On each side of a toy walking robot this wheel turns with the main axle at 46 rpm and drives a floor wheel below it through its tread. With x measured outward from the robot's middle plane, a hub offers two pins from x = 14.4 mm, one of 2.2 mm on the axis, out to x = 19.4, and one of 4.4 mm standing 4.7 mm off it, out to x = 23; a swinging leg, whose outer face is at x = 14.2, must be kept from sliding off behind the wheel. The floor wheel has 36 teeth of module 0.75 at 14.5 degrees, is 28.8 mm across, starts at x = 20.6, must turn at the same speed, and moves between 27.1 and 27.3 mm from the axis. Another model needs a 3 mm stud 10.6 mm off the axis, out to x = 26.9. Torque reaches 11 mN m, a child fits the wheel by hand, and 200,000 are made a year.

Equal speed calls for the floor wheel's own tooth count and module, so this wheel also has 36 teeth and measures 28.8 mm. The tips reach 0.9 mm past the pitch circle. At the widest centres the treads still overlap by 1.4 mm, and at the closest 0.7 mm is left at the roots.

The tread runs from x = 15.3 to 23.5, so 2.9 mm of it meshes. The tooth force is only 11 / 13.5 = 0.8 N, which ABS carries.

Both pins enter sockets with crush ribs over 3 mm, pressing 0.05, so a child can push the wheel home. The pin off the axis takes the torque, and the one on it keeps the wheel true.

A thin ring on the inner side reaches to x = 14.4 and keeps the leg in place with 0.2 mm of play.

Two rows of teeth meet at a rib 0.8 mm wide. The tool parts there, and each half draws its own row. The stud stands on the web. It is 3 mm at its root, and its draft of 2.5 degrees leaves 2.6 mm at the tip.

CAD program (CadQuery, mm):

```python
"""Upper wheel."""

import math
import cadquery as cq

WALL = 1.15
DRAFT = 1.0
SLIGHT = 0.7  # draft of ribs, pegs and bores
GRIP = 0.05  # press fits that a child opens and shuts: the peg flattens the points of the crush ribs
RIBS, RIB_TIP, FLUTE = 3, 0.04, 0.06  # pointed crush ribs of a socket: count, width at the tip, and the gap round the peg between them
LAND = 3.0  # straight length of a press fit
LEAD = 0.3  # lead-in chamfers


def polar(radius, angle):
    return radius * math.cos(math.radians(angle)), radius * math.sin(math.radians(angle))


MAIN = (0, 0)
CAM_X = 14.4
CRANK_R, CRANK_D, CENTRE_PIN_D = 4.7, 4.4, 2.2
TREAD_TEETH, TREAD_MODULE, TREAD_PRESSURE, TREAD_W, TREAD_RIB = 36, 0.75, 14.5, 8.2, 0.8
TREAD_DEPTH = (1.2, 1.9)  # addendum and dedendum in modules: long teeth stay in mesh as the leg swings, and deep roots clear them under the robot's weight
TYRE_R = TREAD_MODULE * (TREAD_TEETH / 2 + TREAD_DEPTH[0])
RIM_R = 11.1
UPPER_X = 19.4  # mid plane
DISH = 1.5
UPPER_WEB_X = UPPER_X + TREAD_W / 2 - DISH
WHEEL_STUD, WHEEL_STUD_D, WHEEL_STUD_X = (-10.6, 0), 3.0, 26.9  # a little short, so that a lever on the robot's arm passes it
RING_OFFSET, RING_D, BOSS_D = 3.6, 16.4, 7.0


def at_x(x, centre=MAIN):
    """Workplane across the robot, centred on a point (y, z)."""
    return cq.Workplane("YZ", origin=(x, *centre))


def cone(centre, d, x, end_d, amount):
    """A cone along x between two diameters."""
    return at_x(x, centre).circle(d / 2).workplane(offset=amount).circle(end_d / 2).loft()


def coned(centre, d, x, amount, draft=SLIGHT):
    """A drafted peg or bore."""
    return cone(centre, d, x, d - 2 * abs(amount) * math.tan(math.radians(draft)), amount)


def ribbed(centre, d, x, grip=GRIP, gap=FLUTE):
    """The socket for a peg of diameter d, which bears only on its pointed ribs."""
    wall, point = d / 2 + gap, (d - grip) / 2
    tip, foot = math.degrees(RIB_TIP / 2 / point), math.degrees((RIB_TIP / 2 + wall - point) / wall)
    step = 360 / RIBS
    socket = at_x(x, centre).moveTo(*polar(wall, -foot))
    for k in range(RIBS):
        at = k * step
        socket = (
            socket.lineTo(*polar(point, at - tip))
            .threePointArc(polar(point, at), polar(point, at + tip))
            .lineTo(*polar(wall, at + foot))
            .threePointArc(polar(wall, at + step / 2), polar(wall, at + step - foot))
        )
    return socket.close().extrude(LAND)


def toothed(plane, turn=0.0, less=0.0, backlash=0.08):
    """The tread's involute section with a tooth at the angle turn; less shrinks it all round, for draft."""
    addendum, dedendum = TREAD_DEPTH
    angle, pitch = math.radians(TREAD_PRESSURE), TREAD_MODULE * TREAD_TEETH / 2
    base, tip, root = pitch * math.cos(angle), pitch + TREAD_MODULE * addendum, pitch - TREAD_MODULE * dedendum
    thick = TREAD_MODULE * math.pi / 2 - backlash - 2 * less

    def flank(radius, centre, side):
        lean = math.acos(min(1, base / radius))
        half = thick / (2 * pitch) + math.tan(angle) - angle - math.tan(lean) + lean
        return polar(radius - less, centre + side * math.degrees(half))

    middle, step = (base + tip) / 2, 360 / TREAD_TEETH
    section = plane.moveTo(*flank(root, turn, -1))
    for k in range(TREAD_TEETH):
        centre = turn + k * step
        if k:
            section = section.lineTo(*flank(root, centre, -1))
        section = (
            section.lineTo(*flank(base, centre, -1))
            .threePointArc(flank(middle, centre, -1), flank(tip, centre, -1))
            .lineTo(*flank(tip, centre, 1))
            .threePointArc(flank(middle, centre, 1), flank(base, centre, 1))
            .lineTo(*flank(root, centre, 1))
        )
    return section.close()


def lead_in(centre, d, x):
    """The chamfer at the mouth of a bore that runs along +x."""
    return cone(centre, d + 2 * LEAD, x, d - 0.2, LEAD + 0.1)


def tread(middle, driving):
    """A wheel's rim: two staggered rows of teeth with a rib between. The row on the side driving (1 or -1) meshes with the other wheel."""
    reach = (TREAD_W - TREAD_RIB) / 2
    rim = at_x(middle).circle(TYRE_R).extrude(TREAD_RIB / 2, both=True)
    for way in (1, -1):
        turn = 0 if way == driving else 180 / TREAD_TEETH
        inner = toothed(at_x(middle + way * TREAD_RIB / 2), turn, 0.02)
        rim = rim.union(toothed(inner.workplane(offset=way * reach), turn, 0.055).loft())
    outer = middle + TREAD_W / 2
    return (
        rim.cut(coned(MAIN, 2 * RIM_R, outer, -DISH, 8))
        .cut(coned(MAIN, 2 * RIM_R, outer - TREAD_W, TREAD_W - DISH - WALL, DRAFT))
    )


crank, ring, web = (CRANK_R, 0), (RING_OFFSET, 0), UPPER_WEB_X
wheel = tread(UPPER_X, 1)

# a ring on its inner side keeps the leg from sliding off the hub
side = UPPER_X - TREAD_W / 2
wheel = wheel.union(at_x(side).circle(RIM_R + 0.8).circle(RIM_R).extrude(CAM_X - side))

wheel = wheel.union(at_x(web, ring).circle(RING_D / 2).circle(RING_D / 2 - 1).extrude(1.1))
wheel = wheel.union(at_x(web, crank).circle(BOSS_D / 2).extrude(1.3))
for centre, outside in ((crank, BOSS_D + 0.2), (MAIN, 4.8)):
    wheel = wheel.union(coned(centre, outside, web - WALL, CAM_X - web + WALL))
for centre, d in ((crank, CRANK_D), (MAIN, CENTRE_PIN_D)):
    wheel = wheel.cut(ribbed(centre, d, CAM_X)).cut(lead_in(centre, d, CAM_X))
wheel = wheel.cut(cone(crank, CRANK_D - GRIP, CAM_X + LAND, CRANK_D + 0.2, web + 1.3 - CAM_X - LAND))
wheel = wheel.cut(at_x(CAM_X + LAND).circle((CENTRE_PIN_D - GRIP) / 2).extrude(2.4))
wheel = wheel.union(coned(WHEEL_STUD, WHEEL_STUD_D, web, WHEEL_STUD_X - web, 2.5))

result = wheel
```
